In a powered knee this part holds three planet gears and turns the shank. It passes 26 Nm at peak; 40 are needed a year. The datum is the output-side face of a crossed roller bearing, bore 40 and width 5, whose inner ring is clamped on this part by a washer on that side. Three M3 screws hold the washer, on a radius of 17, midway between the pins. Going inward, the planets lie from 7.8 to 15.8. They are up to 23.7 across, on 4 mm hardened pins at a radius of 15, with a 0.2 washer and 0.1 of play at each side. A plate beyond them backs the pins. The sun shaft's bearing, 11 outside and 5 wide, sits on the axis from 2.5 to 7.5. The shank is held by six M4 screws on a 28 circle, and the pins reach into it too. It runs in grease.

Each pin carries 26 / 0.015 / 3 = 578 N, and on its own it would lean. So the backing plate is held by three posts between the planets, and the part is one piece of 7075, turned first and then milled.

The journal is 39.98, a sliding fit that doesn't strain the bearing's thin ring, against a 44 mm shoulder. Its end stops 0.2 short of the bearing's face, so the washer clamps the ring and not the carrier.

The posts are 7.5 thick, on a radius of 17, which leaves about 0.5 mm to the planets' teeth. They stand 8.6 high: gear, two washers and play. Each is tapped M3 right through the part, for the plate's screw at one end and the washer's at the other.

The pin holes are 3.98 for a press fit. They are reamed on the mill in one set-up, because the pins must also enter the plate and the shank. The six M4 threads have 7.3 mm of depth.

The model, in CadQuery:

```python
"""Carrier. The bearing's output-side face, the brief's datum, is at z = -2; z runs inward, toward the planets."""

import math
import cadquery as cq

LEAD, SMALL_LEAD = 0.5, 0.3  # lead-in on bores, spigots and shaft ends
FIT = 0.02  # a reamed hole is this much under what is pressed in, or over what slides in
BEARING_FIT = 0.01
OUT_PCD = 28
CROSSED = (40, 51, 5)  # crossed roller bearing RAU4005
CROSSED_Z = -2
CROSSED_PLAY = 0.02  # H7 seat and g6 journal, which leave its thin rings unstrained; both rings are clamped, and the outer is bonded
MODULE = 0.5
SUN_TEETH = 14
PLANET_TEETH = 46
ORBIT = MODULE * (SUN_TEETH + PLANET_TEETH) / 2
PLANETS_AT, POSTS_AT = (90, 210, 330), (30, 150, 270)
NEEDLE = (4, 8, 8)  # HK0408
THRUST = (4, 12, 0.2)  # a hardened washer on each side of a planet
CARRIER_D, CARRIER_Z, PLANET_FLOAT, POST_D, POST_R = 44, 5.5, 0.1, 7.5, 17
PLANET_Z = CARRIER_Z + THRUST[2] + PLANET_FLOAT
POST_Z = PLANET_Z + NEEDLE[2] + PLANET_FLOAT + THRUST[2]
FRONT_BEARING = (5, 11, 5)


def polar(radius, angle):
    return (radius * math.cos(math.radians(angle)), radius * math.sin(math.radians(angle)))


def ring_of(pcd, count, start=0):
    return [polar(pcd / 2, start + k * 360 / count) for k in range(count)]


def turned(points):
    """Half a section in the XZ plane, from (diameter, z) points, revolved about z."""
    section = cq.Workplane("XZ").polyline([(d / 2, z) for d, z in points]).close()
    return section.revolve(360, (0, 0, 0), (0, 1, 0))


def bearing_seat(bearing, mouth, floor, tight=BEARING_FIT):
    """The bore for a bearing's outer ring, from its lead-in to its shoulder."""
    bore = bearing[1] - tight
    return [(bore + 2 * SMALL_LEAD, mouth), (bore, mouth + math.copysign(SMALL_LEAD, floor - mouth)), (bore, floor)]


OUT_SCREWS = ring_of(OUT_PCD, 6)
PINS, POSTS = [polar(ORBIT, a) for a in PLANETS_AT], [polar(POST_R, a) for a in POSTS_AT]
CARRIER_FRONT = CROSSED_Z + 0.2  # short, so that the washer clamps even the narrowest inner ring
FRONT_BEARING_Z = CARRIER_Z - FRONT_BEARING[2]
CARRIER_BORE = 8
CARRIER_JOURNAL = CROSSED[0] - CROSSED_PLAY
CARRIER_OUT = [(CARRIER_JOURNAL - 2 * LEAD, CARRIER_FRONT), (CARRIER_JOURNAL, CARRIER_FRONT + LEAD), (CARRIER_JOURNAL, CROSSED_Z + CROSSED[2]), (CARRIER_D, CROSSED_Z + CROSSED[2])]
CARRIER_SEAT = [*bearing_seat(FRONT_BEARING, CARRIER_Z, FRONT_BEARING_Z), (CARRIER_BORE, FRONT_BEARING_Z)]

carrier = (
    turned([(CARRIER_BORE, CARRIER_FRONT), *CARRIER_OUT, (CARRIER_D, CARRIER_Z), *CARRIER_SEAT])
    .copyWorkplane(cq.Workplane("XY", origin=(0, 0, CARRIER_Z)))
    .pushPoints(POSTS)
    .circle(POST_D / 2)
    .extrude(POST_Z - CARRIER_Z)
    .copyWorkplane(cq.Workplane("XY", origin=(0, 0, POST_Z)))
    .pushPoints(POSTS)
    .hole(3)
    .pushPoints(OUT_SCREWS)
    .hole(4)
    .pushPoints(PINS)
    .hole(NEEDLE[0] - FIT)
)

result = carrier
```
